Between a robot's white back shell and its waist, this piece closes the rear left corner of the body, on 40 robots a year. Take x forward from the waist axis, y left and z up from the hip axis: the body's surface lies 72, 77, 93 and 107 mm behind the axis at z = 198, 230, 260 and 288, with half widths of 76, 89, 105 and 115, and the back shell, 2.4 mm thick under that surface, ends at z = 283 where x = -98 and at z = 263 where x = -35. A middle cover, which is screwed to the frame, meets the piece at x = -35 with its outer face 3.6 mm under the surface; a mirror-image piece meets it at y = 0, and the waist's skin, 62 mm behind the axis and 51 to each side, reaches up inside the piece to z = 200 and rolls 20° either way there.

The piece has to look as if it runs on under the white shell, so it lies 3.6 mm below the body's surface. That leaves 1.2 mm of air behind the shell's 2.4 mm wall. Its top edge goes 9 to 14 mm up behind the shell's rim, which hides the edge and forgives errors in fitting.

It's printed in resin with a 2.4 mm wall and painted black. There are no posts: it's bonded edge to edge to the middle cover, which has the screws. At y = 0 it stops 0.25 mm short, for a 0.5 mm seam with its mirror image.

The lower edge stays at z = 197 at the back and drops to 185 towards the joint. Three lines, 2 mm wide, run round it at z = 206, 226 and 246 as decoration. The floor of each follows the wall's slope, 0.8 mm deep all the way up, which leaves 1.6 mm of resin. Cut straight up, a line would get deeper towards its top, because the wall leans outward. At z = 246 the wall leans 16 mm in 30, which would add about 0.9 mm: the line would get about 1.7 mm deep and leave only about 0.7 mm of resin, which can crack in handling. The middle cover's lines run on from these, so its designer is asked to give them the same floor; cut straight up, they'd make a step of up to about 0.9 mm at the joint.

The model, in build123d:

```python
"""Left rear belly cover."""

import math
from bisect import bisect
from collections import namedtuple
from functools import cache
from itertools import accumulate
from build123d import *

HIP_FACE = 79
HIP_Y = 141
WAIST_YAW_Z = 134
WAIST_ROLL_Z = 190
SHOULDER_FACE, SHOULDER_Y = 109, 186  # shoulder pitch output and roll axis
CLEARANCE = {2: 2.4, 2.5: 2.9, 3: 3.4, 4: 4.5, 5: 5.5, 6: 6.6}  # ISO 273 medium
COUNTERBORE = {2: 4.4, 2.5: 5.2, 3: 6.5, 4: 8, 5: 10, 6: 12}
FAR = 400
Drive = namedtuple("Drive", "d bore gap stack winding bearing flange ring inner pilot circle out screw count length brake wave")
LARGE = Drive(104, 90, 72, 18, 22, 13, 8, 13, 72, 44, 58, 6, 4, 8, 40, 0, False)
MEDIUM = Drive(84, 70, 54, 14, 18, 12, 6, 12, 54, 30, 42, 5, 4, 6, 35, 0, False)
WAIST = MEDIUM._replace(brake=9.5, wave=True)
SMALL = Drive(72, 60, 38, 10, 15, 10, 5, 10, 45, 26, 36, 4, 3, 6, 30, 9.5, True)
SHIELD = 2
SPIGOT = 1.5
END_WALL = 6
RIM = 3
ROTOR_BEARING = (17, 26, 5)  # 6803
BOARD_T = 1.6
CAP_H = 7.4
SPINE_T = 10
WALL, SEAM, BOND = 2.4, 0.25, 0.05
POST_D, POST_FLOOR = 10, 3
LAP = WALL + 1.2
BELLY_JOINTS = (-35, 40)
TORSO_ROWS = ((164, -70, 80, 68, 2.8, 3, 0), (198, -72, 110, 76, 2.4, 3, 0), (230, -77, 128, 89, 2.2, 3, 0), (260, -93, 140, 105, 2.1, 3, -4),
              (288, -107, 149, 115, 2, 3.2, -8), (315, -117, 155, 122, 2, 3.2, -10), (345, -123, 158, 128, 2, 3, -12), (378, -126, 151, 133, 2.1, 3, -14),
              (412, -126, 138, 135, 2.2, 3, -16), (447, -122, 118, 135, 2.4, 3, -18), (482, -114, 95, 133, 2.5, 3, -18), (512, -104, 75, 126, 2.6, 3, -18),
              (530, -97, 60, 110, 2.5, 2.8, -18), (541, -93, 54, 82, 2.4, 2.6, -16), (554, -89, 51, 65, 2.3, 2.5, -14), (590, -78, 50, 57, 2.2, 2.4, -10))
SHOE_ROWS = ((-89, -138, -100, 10, 2.6, 4, -122), (-84, -146, -62, 25, 3, 5, -121), (-72, -150, -46, 36, 3.6, 6, -120), (-35, -150, -42, 42, 3.6, 6, -120), (20, -150, -40, 45, 2.8, 6, -120),
             (60, -148, -50, 49, 2.3, 6, -119), (100, -139, -63, 50, 2.3, 6, -117), (135, -131, -75, 46, 2.4, 5, -113), (165, -121, -81, 35, 2.5, 4, -107), (181, -114, -94, 19, 2.3, 3, -106),
             (186, -109, -103, 6, 2, 2, -106))
HAND_ROWS = ((-88, -43, 34, 14, 6, 6, 0), (-66, -44, 35, 14.5, 6, 6, 0), (-34, -42, 34, 16, 5, 6, 0))
FINGERTIP_ROWS = ((-42, 2, 5, 2, 2, 2, 3.5), (-40, -1.5, 7, 5, 2.3, 2.3, 3), (-34, -4, 7.5, 7, 2.8, 2.5, 2), (-22, -6.5, 7, 7.8, 3, 2.6, 0), (-8, -6.8, 6.5, 8.2, 3.2, 3, 0))
HAND_Y = -3  # the hand's cover lies this far toward its back
BELLY_EDGE = ((-120, 197), (-60, 197), (-20, 178, 60), (76, 171, 20), (170, 186), (170, 354), (140, 354), (104, 292), (56, 272), (-10, 268), (-120, 298))
PANEL_EDGE = ((98, 300), (96, 230, 60), (106, 203, 10), (180, 203), (180, 360), (98, 360))
WAYS = {"x": Vector(1, 0, 0), "y": Vector(0, 1, 0), "z": Vector(0, 0, 1)}
X, Y, Z = WAYS.values()
PLANES = {"x": Plane.YZ, "y": Plane.XZ, "z": Plane.XY}
HANGING = (Align.CENTER, Align.CENTER, Align.MAX)
CUT, KEEP = Mode.SUBTRACT, Mode.INTERSECT


def seat(at, way):
    """A place on a face; its z points out of the work, as a screw's does."""
    return Location(Plane(at, x_dir=Y if abs(Vector(way).X) > 0.9 else X, z_dir=way))


def outline(*corners, grow=0.0):
    """A polygon; a corner's third number rounds it."""
    with BuildSketch() as sketch:
        Polygon(*[corner[:2] for corner in corners], align=None)
        for u, v, radius in (corner for corner in corners if len(corner) > 2):
            fillet(sketch.vertices().sort_by_distance((u, v, 0))[0], radius)
        if grow:
            offset(amount=grow, kind=Kind.INTERSECTION)
    return sketch.sketch


def box(u0, u1, v0, v1, radius=0.0, grow=0.0):
    return outline(*[(u, v, radius) if radius else (u, v) for u, v in ((u0, v0), (u1, v0), (u1, v1), (u0, v1))], grow=grow)


def slab(sketch, axis, start=-FAR, end=FAR, mode=Mode.ADD):
    """Extrudes a sketch along x (drawn in y, z), y (drawn in x, z) or z, between two places."""
    start, end = sorted((start, end))
    extrude(Pos(WAYS[axis] * start) * (PLANES[axis] * sketch), amount=end - start, dir=WAYS[axis], mode=mode)


def holes(seats, d, depth):
    with Locations(*seats):
        Cylinder(d / 2, depth, align=HANGING, mode=CUT)


def counterbored(seats, d, grip, sunk):
    """The seats are where the heads bear."""
    holes(seats, CLEARANCE[d], grip)
    holes([place * Pos(0, 0, sunk) for place in seats], COUNTERBORE[d], sunk)


def below(seats, depth):
    return [place * Pos(0, 0, -depth) for place in seats]


def section(z, back, front, half, full_front, full_back, mid):
    """The outline across a link: two superellipses that meet on the widest line."""
    edges, fine_steps, spans = [], 200, 10
    for reach, power in ((front - mid, full_front), (back - mid, full_back)):
        turns = [k * math.pi / fine_steps for k in range(fine_steps + 1)]
        fine = [(mid + reach * round(math.sin(t), 12) ** (2 / power), half * math.copysign(abs(math.cos(t)) ** (2 / power), math.cos(t))) for t in turns]
        run = [0, *accumulate(math.dist(a, b) for a, b in zip(fine, fine[1:]))]
        spots = [(bisect(run, s := run[-1] * k / spans) - 1, s) for k in range(1, spans)]
        between = [[p + (q - p) * (s - run[i]) / (run[i + 1] - run[i]) for p, q in zip(fine[i], fine[i + 1])] for i, s in spots]
        ways = [X * (way * math.copysign(run[-1] / spans, reach)) for way in (1, -1)]
        edges.append(Edge.make_spline([Vector(*p, z) for p in (fine[0], *between, fine[-1])], ways, parameters=list(range(spans + 1)), scale=False))
    return Wire(edges)


def even(rows):
    """Rows at even steps, on curves that pass through the given ones and never overshoot them."""
    steps = [math.hypot(b[0] - a[0], max(abs(v - u) for u, v in zip(a[1:4], b[1:4]))) for a, b in zip(rows, rows[1:])]
    rates = [[(v - u) / h for u, v in zip(a, b)] for a, b, h in zip(rows, rows[1:], steps)]
    slopes = [rates[0], *([2 * p * q / (p + q) if p * q > 0 else 0 for p, q in zip(a, b)] for a, b in zip(rates, rates[1:])), rates[-1]]
    out, count = [], round(2.2 * len(rows))
    for i in range(count):
        s, k = i * sum(steps) / (count - 1), 0
        while k < len(steps) - 1 and s > steps[k]:
            s, k = s - steps[k], k + 1
        t, h = s / steps[k], steps[k]
        out.append([(1 + 2 * t) * (1 - t) ** 2 * a + t * (1 - t) ** 2 * h * p + t * t * (3 - 2 * t) * b + t * t * (t - 1) * h * q
                    for a, b, p, q in zip(rows[k], rows[k + 1], slopes[k], slopes[k + 1])])
    return out


def sunk_rows(rows, depth):
    """The rows of the surface that lies depth under the skin (above it, if negative)."""
    rows, out = even(rows), []
    for k, row in enumerate(rows):
        a, b = rows[max(k - 1, 0)], rows[min(k + 1, len(rows) - 1)]
        flares = [way * (b[i] - a[i]) / (b[0] - a[0]) for i, way in ((1, -1), (2, 1), (3, 1))]
        least = min(flares, key=abs) if min(flares) * max(flares) > 0 else 0
        rise = depth * ({0: 1, len(rows) - 1: -1}.get(k) or least / math.hypot(1, least))
        back, front, side = (depth * math.hypot(1, flare) - flare * rise for flare in flares)
        out.append((row[0] + rise, row[1] + back, row[2] - front, row[3] - side, *row[4:]))
    return [out[0], *(row for row in out[1:-1] if out[0][0] + 0.3 < row[0] < out[-1][0] - 0.3), out[-1]]


@cache
def body(rows, depth=0.0):
    """A smooth solid through the rows. The shoe's lies along x, the hand's toward its back."""
    at = {SHOE_ROWS: Plane((0, 0, 0), x_dir=Z, z_dir=X), FINGERTIP_ROWS: Plane((0, 0, 0), x_dir=Y, z_dir=Z), HAND_ROWS: Plane((0, HAND_Y, 0))}.get(rows, Plane.XY)
    return Solid.make_loft([at * section(*row) for row in sunk_rows(rows, depth)])


@cache
def skin(rows, proud=0.0, sunk=0.0):
    """The wall of a cover. Trim stands proud of it; a cover that is lapped by another lies sunk."""
    return body(rows, sunk - proud).cut(body(rows, sunk + WALL))


OPEN = (-2 * FAR, 2 * FAR)


def under(place):
    return OPEN[0], place


def section_of(cover, x=OPEN, y=OPEN, z=OPEN):
    """The part of a cover between these places, less half a bond line at each."""
    (x0, x1), (y0, y1), (z0, z1) = ((low + BOND / 2, high - BOND / 2) for low, high in (x, y, z))
    with BuildPart() as part:
        add(cover)
        slab(box(x0, x1, y0, y1), "z", z0, z1, KEEP)
    return part.part


def groove(rows, z, depth=0.8, width=1.2):
    """A panel line round the link; its floor follows the wall's slope."""
    add(Solid.make_box(2 * FAR, 2 * FAR, width, Plane((-FAR, -FAR, z))).cut(body(rows, depth)), mode=CUT)


def pillars(rows, seats, d=POST_D, sunk=0.0):
    """Pillars from the frame out to the cover's wall."""
    add([body(rows, sunk + WALL / 2) & Solid.make_cylinder(d / 2, FAR, Plane(place)) for place in seats])


def posts(rows, seats, screw=3, d=POST_D, sunk=0.0):
    """Hollow pillars: the screw goes in from outside and bears on their floor."""
    pillars(rows, seats, d, sunk)
    counterbored(below(seats, -POST_FLOOR), screw, POST_FLOOR, FAR)


@cache
def levels(drive):
    """Heights along a drive's axis, from the output face down."""
    ring_front = -drive.bearing - drive.flange
    ring_back = ring_front - drive.ring
    mouth = ring_back - SHIELD
    winding = mouth - 1.5
    stack = winding - (drive.winding - drive.stack) / 2
    floor = winding - drive.winding - 0.5 - drive.brake
    board = floor - END_WALL - RIM
    heights = dict(heads=-drive.screw - 1.5, ring_front=ring_front, ring_back=ring_back, gear_back=ring_back + SPIGOT, mouth=mouth, winding=winding, stack=stack,
                   front_bearing=ring_back + SPIGOT - 1 - ROTOR_BEARING[2], floor=floor, wall=floor - END_WALL, board=board, end=board - BOARD_T - CAP_H)
    return namedtuple("Levels", heights)(**heights)


def tee_drive(drive, height):
    """The drive in the ring of a tee link; the ring stands in the middle of the base."""
    return seat((drive.ring / 2 - levels(drive).ring_front, 0, height), X)


HIP_ROLL_AT = tee_drive(LARGE, HIP_Y - HIP_FACE)
WAIST_ROLL_AT = tee_drive(WAIST, WAIST_ROLL_Z - WAIST_YAW_Z)
SHOULDER_ROLL_AT = tee_drive(SMALL, SHOULDER_Y - SHOULDER_FACE)
HIP_ROLL_X, SPINE_X, SHOULDER_ROLL_X = (place.position.X for place in (HIP_ROLL_AT, WAIST_ROLL_AT, SHOULDER_ROLL_AT))
BELLY_SEATS = [seat((SPINE_X + SPINE_T / 2, 36, z), Y) for z in (226, 242)]


@cache
def black_torso():
    with BuildPart() as shell:
        add(skin(TORSO_ROWS, sunk=LAP))
        slab(outline(*BELLY_EDGE), "y", mode=KEEP)
    return shell.part


@cache
def belly_cover():
    with BuildPart() as shell:
        add(black_torso())
        slab(outline(*PANEL_EDGE, grow=2 * SEAM), "y", mode=CUT)
        slab(box(-FAR, FAR, 0, FAR), "y", SEAM, FAR, KEEP)
        posts(TORSO_ROWS, BELLY_SEATS, sunk=LAP)
        for z in (206, 226, 246):
            groove(TORSO_ROWS, z, LAP + 0.8, 2)
    return shell.part


@cache
def make_left_rear_belly_cover():
    return section_of(belly_cover(), x=under(BELLY_JOINTS[0]))


result = make_left_rear_belly_cover()
```
